- Covers the back of a finger's middle joint on an air-driven rehabilitation glove, and carries parts of the actuator above it.
- Datum: the finger's last joint; distances run back toward the hand. The middle joint is at 26 mm and bends from 0 to 90 degrees.
- Seams to the next panels at 8.5 and 47.5 mm. Both are 23 mm wide outside, and stand 15.3 and 11.9 mm above the side edges.
- The finger inside is 20 mm wide. Its back lies 8.5 mm above the joint.
- Stiff bracket feet, 13 mm wide, are fixed on top from 6 to 19 mm and from 43 to 56 mm. A guide is sewn on at 31 mm.
- Inside, a tape 0.6 mm thick is sewn behind the front seam, from 4 to 16 mm, and a loop round the finger, 0.8 mm thick, behind the rear one, from 44.5 to 52.5 mm.
- Cords along the side edges take the actuator's lengthwise pull.
- Worn on skin, indoors; 10,000 a year.

The panel has to lengthen every time the finger closes. At 90 degrees its back grows by about 9.25 x 1.57 = 15 mm, and only the 24 mm between the two bracket feet is free to do it. That is some 60%, so it must be stretch cloth. The side cords carry the pull, which leaves the cloth free to give.

I use cloth 1.5 mm thick, which fills the space between a 20 mm finger and the 23 mm seams. The tape and the loop lie inside it and leave only 18.8 and 18.4 mm. Neither stretches, nor can the cloth where it is sewn to them, so with the seams at 23 mm the finger's soft sides have to give 0.6 and 0.8 mm each. It is stretched and set over a finger form, so it lies on the finger without a dart or fold under the bracket feet.

The section is a flattened arch, fuller than an ellipse, which gives the feet a broad back to sit on. The panel is 39 mm long and trimmed square at both seams. Its height falls from 15.3 to 11.9 mm because the side edge rises toward the hand while the finger's back stays level.

The part in FreeCAD (millimetres):

```python
"""Middle joint cover.

The origin lies 6 mm under the finger's last joint, in the plane of the side edges.
+y runs back toward the hand along these edges, which rise 5 degrees that way; +z is the finger's back.
"""

import math
import FreeCAD as App
import Part
from FreeCAD import Vector

LINKS = (43, 26)
FINGER_W, FINGER_TOP = 23, 10  # a finger in its cloth: width, and its back above the joints
TIP_BEND = 24  # the last joint of each digit as it rests, vented
TIP_BEFORE = 6  # upright before the last joint
BELLOWS_L = 24
BRACKET_L = 13
CLOTH_T, FULL, SKIRT = 1.5, 2.5, 3
SEAM_DROP, SEAM_TILT = 6, 5  # the side seam lies so far under the last joint, and rises toward the knuckle
TIP_SEAM = 8.5
LOOP_W = 8
LOOP_CLEAR = 2
WEB = 14
MIDDLE_SEAM = min(TIP_BEFORE + BELLOWS_L + 1.5 * BRACKET_L - 2, sum(LINKS) - WEB - LOOP_CLEAR - LOOP_W / 2 - 1)

SEAM = App.Placement(Vector(0, 0, -SEAM_DROP), App.Rotation(Vector(1, 0, 0), SEAM_TILT))  # a digit's cloth, from its last joint


def spaced(line, count):
    """So many points at even steps along a fine line of points."""
    run = [0]
    for a, b in zip(line, line[1:]):
        run.append(run[-1] + math.dist(a, b))
    points = [line[0]]
    i = 0
    for k in range(1, count - 1):
        s = run[-1] * k / (count - 1)
        while run[i + 1] <= s:
            i += 1
        t = (s - run[i]) / (run[i + 1] - run[i])
        points.append(tuple(u + (v - u) * t for u, v in zip(line[i], line[i + 1])))
    return [*points, line[-1]]


def vault(half, high):
    """A cross-section from +x over the ridge to -x, with a skirt below the seam. Fullness 2 is an ellipse."""
    turns = [k * math.pi / 120 for k in range(61)]
    right = [(half * math.cos(t) ** (2 / FULL), high * math.sin(t) ** (2 / FULL)) for t in turns]
    left = [(-x, z) for x, z in right[-2::-1]]
    return [(half, -SKIRT), *right, *left, (-half, -SKIRT)]


def arch(y, points):
    points = [Vector(x, y, z) for x, z in points]
    curve = Part.BSplineCurve()
    curve.interpolate(Points=points, Parameters=[float(k) for k in range(len(points))])
    return Part.Wire([curve.toShape(), Part.makeLine(points[-1], points[0])])


def crown(y):
    """Height of a finger's back over the side seam, at y behind the last joint."""
    corner = SEAM.inverse().multVec(Vector(0, -FINGER_TOP * math.tan(math.radians(TIP_BEND / 2)), FINGER_TOP))
    return corner.z - (y - corner.y) * math.tan(math.radians(SEAM_TILT))


def middle_form(inset=0, past=4):
    """A smooth solid along y, less inset all round. It runs past its open ends, where its height stays level."""
    front, back = TIP_SEAM - 4, MIDDLE_SEAM + 4

    def height(y):
        return crown(min(max(y, front), back))

    first = front - past - inset
    last = back + past + inset
    fine = []
    for k in range(301):
        y = first + (last - first) * (k / 300) ** 1.5
        lean = inset * math.hypot(1, height(y + 0.5) - height(y - 0.5))
        fine.append((y, height(y) - lean))
    count = round((last - first) / 3.5)
    half = FINGER_W / 2 - inset
    wires = [arch(y, spaced(vault(half, high), 15)) for y, high in spaced(fine, count)]
    return Part.makeLoft(wires, True, False, False, 8)


outer = middle_form()
inner = middle_form(CLOTH_T)
y0 = TIP_SEAM
y1 = MIDDLE_SEAM
sides = (-150, 150)

panel = outer.common(Part.makeBox(sides[1] - sides[0], y1 - y0, 60, Vector(sides[0], y0, 0)))
panel = panel.cut(inner)

result = panel
Part.show(result)
```
